The bracket links a robot arm's forearm to its claw and is held level by a rod. Origin on the wrist axis (along y), claw toward -x, z up, mm.
- Forearm: a fork with a slot 14.4 wide, centred, and a fixed 4 mm pin. It tilts from 20 degrees below to 64 above the +x direction. In its own frame, its end has a corner 13 back and 18.5 up from the pin.
- Levelling rod: M4 pivot at x = -32.5, z = 28.5; near face at y = 11.2; pull up to 12 N.
- Claw: slides on from below until its floor meets z = -5. Its groove is 14.4 wide at x = -42.2 and 9.4 at the neck, with 45 degree flanks. One M3 screw comes up at x = -38.
- The claw and its 150 g load tip the bracket nose down with 0.19 N m.
- The claw must come off for repair.
- 100 a year.

The brief asks for two parallel pivots and a mount that slides. The body is 14 wide, which leaves 0.2 on each side in the fork. Its back slopes away from the wrist because the forearm's corner swings over it when the forearm is steep.

A boss of radius 5 reaches out to y = 10.9 to meet the rod with 0.3 clearance. The front carries a dovetail, 14 wide and 9 at the neck, with 0.2 of play in the claw's groove. It is 22 tall, so the nose-down moment is spread over a long guide. A slot from the front takes an M3 locknut, and a single screw then holds the claw.

A triangular pocket saves weight and leaves a 2.4 wall on the far side.

Printed in PLA on its near side, it stands with the boss upward. Both pivots are drilled to 4.1 in one jig.

CAD program (CadQuery, mm):

```python
"""Wrist bracket. Origin on the wrist axis."""

import math

import cadquery as cq

BRACKET_TOP = (-32.5, 28.5)  # levelling rod's pivot from the wrist axis, as (x, z)
GAP = 0.3  # between links that pass each other
SLIP = 0.2  # round a part in a printed pocket
PIVOT_HOLE = 4.1  # drilled; runs on an M4 screw or a 4 mm pin
M3_HOLE = 3.4
LEAD_IN, EDGE_BREAK = 0.4, 0.6
NUT = {3: (5.5, 2.4, 4), 4: (7, 3.2, 5), 6: (10, 5.2, 7)}  # across flats, height, height as an ISO 10511 locknut
BRACKET_W = 14
ROD_T = 5
TRIANGLE_Y = 16.5
LEVEL_ROD_Y = TRIANGLE_Y - GAP  # far face of the levelling rod
BRACKET_EYE_R, BRACKET_TOP_R, BRACKET_WALL = 5, 5, 2.4
BRACKET_POCKET = ((-33, 10.5), (-15.5, 10.5), (-33, 24.5))
BRACKET_FRONT = BRACKET_TOP[0] - BRACKET_TOP_R
DOVETAIL_DEPTH, DOVETAIL_NECK, DOVETAIL_TOP = 4.5, 9, 17
MOUNT_SCREW_X, MOUNT_NUT_Z = -38, -2.4


def polar(r, angle, center=(0, 0)):
    a = math.radians(angle)
    return center[0] + r * math.cos(a), center[1] + r * math.sin(a)


def side(y):
    """Workplane of a side view at y; what is drawn on it is extruded toward the near side."""
    return cq.Workplane("XZ", origin=(0, y, 0))


def mirrored(half):
    """The corners of an outline that is symmetric about x, from those of one half."""
    return [*half, *[(x, -y) for x, y in reversed(half)]]


def bore(d, length, lead_in=LEAD_IN):
    """Cutter for a through hole from y = 0 to length, chamfered at both mouths."""
    r = d / 2
    return (
        cq.Workplane("XY")
        .polyline([(0, 0), (r + lead_in, 0), (r, lead_in), (r, length - lead_in), (r + lead_in, length), (0, length)])
        .close()
        .revolve(360, (0, 0), (0, 1))
    )


def pivot_hole(point, far, near, d=PIVOT_HOLE):
    """Cutter for a 4 mm pivot through a link that lies between two values of y."""
    return bore(d, far - near).translate((point[0], near, point[1]))


def dovetail():
    """Plan of the tool mount on the bracket's front."""
    half, neck, root = BRACKET_W / 2, DOVETAIL_NECK / 2, BRACKET_FRONT - 1
    return mirrored([(BRACKET_FRONT - DOVETAIL_DEPTH, half), (root - half + neck, half), (root, neck), (BRACKET_FRONT, neck)])


half, boss_face = BRACKET_W / 2, LEVEL_ROD_Y - ROD_T - GAP

bracket = (
    side(half)
    .moveTo(BRACKET_FRONT, -BRACKET_EYE_R)
    .lineTo(0, -BRACKET_EYE_R)
    .threePointArc(polar(BRACKET_EYE_R, -18.5), polar(BRACKET_EYE_R, 53))
    .lineTo(-23, 24)
    .lineTo(*polar(BRACKET_TOP_R, 30, BRACKET_TOP))
    .threePointArc(polar(BRACKET_TOP_R, 105, BRACKET_TOP), (BRACKET_FRONT, BRACKET_TOP[1]))
    .close()
    .extrude(BRACKET_W)
)
pocket = cq.Sketch().polygon([*BRACKET_POCKET, BRACKET_POCKET[0]]).vertices().fillet(1.5)
bracket = bracket.cut(side(half - BRACKET_WALL).placeSketch(pocket).extrude(BRACKET_W))
bracket = bracket.faces("<Y").edges().chamfer(EDGE_BREAK)

# spacer out to the levelling rod
bracket = bracket.union(side(boss_face).center(*BRACKET_TOP).circle(BRACKET_TOP_R).extrude(boss_face - half))

# window through the front and the slope
window = cq.Sketch().rect(7, 5).vertices().fillet(1.5)
bracket = bracket.cut(cq.Workplane("YZ", origin=(BRACKET_FRONT, 0, 20)).placeSketch(window).extrude(30))

# a V groove along each side
bracket = bracket.cut(
    cq.Workplane("YZ", origin=(-14.5, 0, 0))
    .pushPoints([(-half, 3.7), (half, 3.7)])
    .polygon(4, 2 * 2.7)
    .extrude(-20)
)

bracket = bracket.union(
    cq.Workplane("XY", origin=(0, 0, -BRACKET_EYE_R))
    .polyline(dovetail())
    .close()
    .extrude(DOVETAIL_TOP + BRACKET_EYE_R)
)
bracket = bracket.cut(
    cq.Workplane("XY", origin=(MOUNT_SCREW_X, 0, -BRACKET_EYE_R)).circle(M3_HOLE / 2).extrude(9)
)

# slot for an ISO 10511 M3 locknut
nut_w, nut_h = NUT[3][0] + SLIP, NUT[3][2] + SLIP
nut_slot = (
    cq.Workplane("XY", origin=(MOUNT_SCREW_X, 0, MOUNT_NUT_Z))
    .polygon(6, nut_w / math.cos(math.pi / 6))
    .extrude(nut_h)
    .union(
        cq.Workplane("XY", origin=(MOUNT_SCREW_X - 7, 0, MOUNT_NUT_Z))
        .box(7, nut_w, nut_h, centered=(False, True, False))
    )
)
bracket = bracket.cut(nut_slot)

bracket = bracket.cut(pivot_hole((0, 0), half, -half)).cut(pivot_hole(BRACKET_TOP, boss_face, -half))

result = bracket
```
